Inside a robot arm's elbow, a frameless motor sits behind a strain wave gear, and this part holds the motor and one of its shaft bearings in line with that gear. The datum is the rear face of the gear's outer ring, z to the rear: the ring is 110 mm across, and twelve M5 screws on a 100 mm circle run through it from an end shield that must seat at z = 41 and centres in the motor's bore. The stator, 85 mm across and 18 long, is bonded in from z = 16, with windings 5.5 mm beyond each end; a 6805 bearing (25 × 37 × 7) lies at z = 2 to 9 with a 0.5 mm wave washer before it. Everything slides in through a 115 mm bore. The motor and brake react with at most 4 N m; 100 are needed a year.

Alignment is the whole job, so bearing seat and stator bore are turned in one piece of 6061-T6. It also leads the stator's heat outward, which steel would do less well.

A rim 3 mm deep, bored to 110.04 mm, slips over the gear ring and centres the case on it. The rim is 114 mm outside, the most that passes the 115 mm bore with play. Behind it the case is 110 mm across.

The stator bore is 85.08 mm, which leaves a bond line. It steps in to 82.7 mm at z = 16, so the stator has a shoulder to sit on. The floor ends at z = 9, 1.5 mm short of the windings.

The bearing's seat is 37.02 mm, loose enough for the wave washer to push the ring along. A 1.5 mm lip holds the washer.

Twelve 5.5 mm holes run the full 41 mm, with 4.7 mm of wall to the stator bore and 2.2 mm outside. The screws clamp gear, case and shield together, so the case needs no fixings of its own.

CAD program (FreeCAD, mm):

```python
"""Elbow motor case."""

import FreeCAD as App
import Part
from FreeCAD import Vector

CLEAR = {3: 3.4, 4: 4.5, 5: 5.5, 6: 6.6, 8: 9, 10: 11, 12: 13.5}
SLIP = 0.04
BOND = 0.08
BEARING = (37, 7)
SPLINE = (110, 14)
SPLINE_PCD = 100
TIE = (5, 75)
MOTOR = (85, 18, 29)
REGISTER = 3
TIES = 12


def half_section(*points):
    """A turned part's half section through points (r, z); a third number chamfers that corner."""
    corners = []
    for before, point, after in zip(points[-1:] + points[:-1], points, points[1:] + points[:1]):
        here = Vector(point[0], 0, point[1])
        if len(point) > 2:
            for other in (before, after):
                along = (Vector(other[0], 0, other[1]) - here).normalize()
                corners.append(here + along * point[2])
        else:
            corners.append(here)
    return Part.Face(Part.makePolygon(corners + corners[:1]))


def plain(d, depth):
    """A hole that runs down from the origin."""
    return Part.makeCylinder(d / 2, depth, Vector(0, 0, -depth))


def circle_of(pcd, n, z, start=0):
    return [App.Rotation(Vector(0, 0, 1), start + 360 * k / n).multVec(Vector(pcd / 2, 0, z)) for k in range(n)]


def tie_screws(z):
    return circle_of(SPLINE_PCD, TIES, z, 180 / TIES)


r, stator, bearing = SPLINE[0] / 2, (MOTOR[0] + BOND) / 2, BEARING[0] / 2 + 0.01

# the stack's faces, from the output inward
wall = BEARING[1] + 2
stack = wall + 1.5 + (MOTOR[2] - MOTOR[1]) / 2
end = wall + MOTOR[2] + 3

profile = half_section((bearing - 2, 0), (r + SLIP / 2, 0), (r + SLIP / 2, -REGISTER, 0.5), (r + 2, -REGISTER, 0.3),
                       (r + 2, 3, 0.5), (r, 3), (r, end, 0.5), (stator, end, 0.5), (stator, stack), (stator - 1.2, stack),
                       (stator - 1.2, wall), (bearing, wall, 0.4), (bearing, 1.5), (bearing - 2, 1.5))
case = profile.revolve(Vector(0, 0, 0), Vector(0, 0, 1), 360)

hole = plain(CLEAR[TIE[0]], end)
case = case.cut([hole.translated(place) for place in tie_screws(end)])

result = case
Part.show(result)
```
